Sole for a 1 kg walking robot that stands on one foot at a time.

Datum: the plate's middle sideways (x) and the leg's middle plane fore and aft (y, to the rear).

- On the left foot, two servo posts stand at x = -18.5 and 29.5, y = -17, and a rear bracket is held at x = ±10, y = 27. Each has a 2.7 mm hole in a 1.5 mm thick foot. On the right foot x is reversed.
- The posts' feet reach forward to y = -20.5, the bracket's back to y = 31.
- The robot's weight falls up to 24 mm inward of the middle and should stay about 10 mm inside the edge.
- The robot's midline is 55 mm inward; the other foot stands beyond it. Outward there is room for 44 mm.
- The foot lands with 20 N anywhere on the sole and must not catch its front edge on a level floor.
- Nothing may stick out below.
- Four a year, indoors.

The weight line sets the width: 24 mm plus a 10 mm margin needs 34 mm, so the plate is 35 mm to each side, 70 mm in all. About 61 mm of its length is flat, which carries the posts and the rear bracket with some metal to spare.

I laser-cut it from 1.5 mm 5052-H32. A landing on the edge, at most 31 mm from the nearest fixing, gives 620 N mm. Even if only a 25 mm strip carried that, it would see 66 MPa.

The toe turns up 55° so that it slides over the floor instead of catching. The heel turns up 20°. Both bends also stiffen the ends.

Clinch studs sit flush in the sole and leave nothing below it. The plate has six 2.5 mm stud holes, four for the posts of either hand and two shared by the bracket, so one part makes both feet and four studs are fitted in each. There is also one spare 2.2 mm hole, at x = -29.5, y = -2.5. Its edge is 13.4 mm from the centre of the nearest stud, and an M2.5 clinch stud needs about 5.4 mm of sheet round it to hold fully. I put no spare hole between the post studs: at x = -25, y = -17 its edge would be only 3.4 mm from the centre of the right foot's outer stud.

CAD program (CadQuery, mm):

```python
"""Foot plate. Toe and heel are turned up. It is drilled for either hand, so both feet share it. The sole lies at z = 0."""

import math
import cadquery as cq

THIN = 1.5  # thickness of the sheet
CORNER = 1.0  # on cut corners that a hand meets
FINE_HOLE = 2.2
M25 = 2.5
FLANGE_NEAR = -13.5
FLANGE_FAR = 34.5
FOOT_WIDTH, FOOT_OUT = 70.0, 5.0  # the plate's middle lies this far outward of the ankle's roll axis, from which FLANGE_NEAR, FLANGE_FAR and WALL_SCREWS are measured
FOOT_FRONT, FOOT_REAR = -28.0, 35.0  # ends of the flat sole
TOE, TOE_ANGLE, HEEL, HEEL_ANGLE = 8.0, 55.0, 7.0, 20.0
POST_SCREW_Y = -17.0
WALL_SCREW_Y = 27.0
WALL_SCREWS = (FOOT_OUT - 10.0, FOOT_OUT + 10.0)
FOOT_HOLES = [(hand * (x - FOOT_OUT), POST_SCREW_Y) for hand in (1, -1) for x in (FLANGE_NEAR, FLANGE_FAR)] + [(x - FOOT_OUT, WALL_SCREW_Y) for x in WALL_SCREWS]
SPARE_HOLES = [(-29.5, -2.5)]  # from the plate's middle; a clinch stud needs 5.4 from its centre to a hole's edge


half = THIN / 2
toe, heel = math.radians(TOE_ANGLE), math.radians(HEEL_ANGLE)
path = [(FOOT_FRONT - TOE * math.cos(toe), half + TOE * math.sin(toe)), (FOOT_FRONT, half), (FOOT_REAR, half), (FOOT_REAR + HEEL * math.cos(heel), half + HEEL * math.sin(heel))]
mitres = [
    (half * math.sin(toe), half * math.cos(toe)),
    (half * math.tan(toe / 2), half),
    (-half * math.tan(heel / 2), half),
    (-half * math.sin(heel), half * math.cos(heel)),
]
lower = [(y - dy, z - dz) for (y, z), (dy, dz) in zip(path, mitres)]
upper = [(y + dy, z + dz) for (y, z), (dy, dz) in zip(path, mitres)]


def bend_edges(points):
    """Selects the edges across the plate at its two bends."""
    return cq.selectors.NearestToPointSelector((0, *points[1])) + cq.selectors.NearestToPointSelector((0, *points[2]))


result = (
    cq.Workplane("YZ")
    .polyline(lower + upper[::-1])
    .close()
    .extrude(FOOT_WIDTH / 2, both=True)
    # an inside radius of one thickness
    .edges(bend_edges(lower))
    .fillet(2 * THIN)
    .edges(bend_edges(upper))
    .fillet(THIN)
    # the cut corners of toe and heel
    .edges()
    .filter(lambda e: e.geomType() == "LINE" and abs(e.Length() - THIN) < 1e-4)
    .fillet(CORNER)
    .cut(cq.Workplane("XY").pushPoints(FOOT_HOLES).circle(M25 / 2).extrude(THIN))
    .cut(cq.Workplane("XY").pushPoints(SPARE_HOLES).circle(FINE_HOLE / 2).extrude(THIN))
)
```
